Each thigh of a small walking robot is swung by a worm, and I need the wheel that the worm drives. 40 a year.

The worm is stainless steel, module 0.4, pressure angle 20°, single start, right-handed, with a pitch radius of 1.6 mm. Its axis passes 4.6 mm from the wheel's pivot, which is the datum.

The pivot is a fixed steel pin of 0.97 mm. The wheel sits in a fork in the thigh with a gap of 1.65 mm and room for a radius of 3.5 mm. A second 0.97 mm pin crosses the fork 1.65 mm from the pivot, on the side away from the worm, and must pass the torque on. In mid-position a tooth points straight at the worm.

The thigh swings ±30°. Torque is 10 mN·m in normal walking and 30 mN·m at worst. The mesh is greased.

The centre distance fixes the pitch radius: 4.6 − 1.6 = 3.0 mm, which at module 0.4 is 15 teeth. The tips reach 3.4 mm, inside the fork's room.

Brass runs well on a greased stainless worm and hobs cleanly. The blank is turned from bar and drilled, and the teeth are hobbed at the worm's lead angle of 7.1°. They are thinned by 0.06 mm for backlash, about 1.1° at the thigh.

The wheel is 1.6 mm wide, which leaves 0.05 mm in the fork for glue. At 30 mN·m a tooth carries 30 / 3 = 10 N. If its whole width bears, it bends at about 55 MPa, which brass stands.

Both holes are 1.0 mm. The cross pin carries 30 / 1.65 = 18 N, or 11 MPa over its 1.6 mm length. Its hole leaves 0.65 mm to the pivot's hole and 0.35 mm to the root circle, so it could hardly sit further out.

The part in CadQuery (millimetres):

```python
"""Hip wheel."""

import math
import cadquery as cq

PIN = 1.0
WORM_MODULE, WHEEL_TEETH, WHEEL_BACKLASH = 0.4, 15, 0.06
WHEEL_R = WORM_MODULE * WHEEL_TEETH / 2
PRESSURE_ANGLE = 20
HIP_WORM_R = 1.6
HIP_STARTS = 1
HIP_WHEEL_WIDE = 1.6
WHEEL_PIN_R = 1.65


def polar(r, angle):
    return (r * math.cos(math.radians(angle)), r * math.sin(math.radians(angle)))


def toothed(module, teeth, backlash, middle=0, level=0):
    """Involute teeth, one of them at the angle middle."""
    pitch, pressure = module * teeth / 2, math.radians(PRESSURE_ANGLE)
    base, tip, root = pitch * math.cos(pressure), pitch + module, pitch - 1.25 * module
    involute = lambda r: math.tan(math.acos(base / r)) - math.acos(base / r)
    half = lambda r: math.degrees((math.pi * module / 2 - backlash) / (2 * pitch) + involute(pitch) - involute(max(r, base)))
    gap = 180 / teeth
    outline = cq.Workplane("XY", origin=(0, 0, level)).moveTo(*polar(root, middle - half(root)))
    for k in range(teeth):
        a = middle + 360 * k / teeth
        outline = (
            outline.lineTo(*polar(base, a - half(base)))
            .threePointArc(polar(pitch, a - half(pitch)), polar(tip, a - half(tip)))
            .threePointArc(polar(tip, a), polar(tip, a + half(tip)))
            .threePointArc(polar(pitch, a + half(pitch)), polar(base, a + half(base)))
            .lineTo(*polar(root, a + half(root)))
            .threePointArc(polar(root, a + gap), polar(root, a + 2 * gap - half(root)))
        )
    return outline.close().val()


def helix_angle(worm_radius, starts):
    return math.degrees(math.atan(starts * WORM_MODULE / (2 * worm_radius)))


def worm_wheel(worm_radius, starts, wide):
    """A wheel about z with one tooth toward +x, slanted to suit the worm."""
    twist = math.degrees(wide / 2 * math.tan(math.radians(helix_angle(worm_radius, starts))) / WHEEL_R)
    ends = [toothed(WORM_MODULE, WHEEL_TEETH, WHEEL_BACKLASH, way * twist, way * wide / 2) for way in (-1, 1)]
    return cq.Workplane(obj=cq.Solid.makeLoft(ends, True))


pins = (
    cq.Workplane("XY", origin=(0, 0, -HIP_WHEEL_WIDE / 2))
    .pushPoints([(0, 0), (-WHEEL_PIN_R, 0)])
    .circle(PIN / 2)
    .extrude(HIP_WHEEL_WIDE)
)

wheel = worm_wheel(HIP_WORM_R, HIP_STARTS, HIP_WHEEL_WIDE).cut(pins)

result = wheel
```
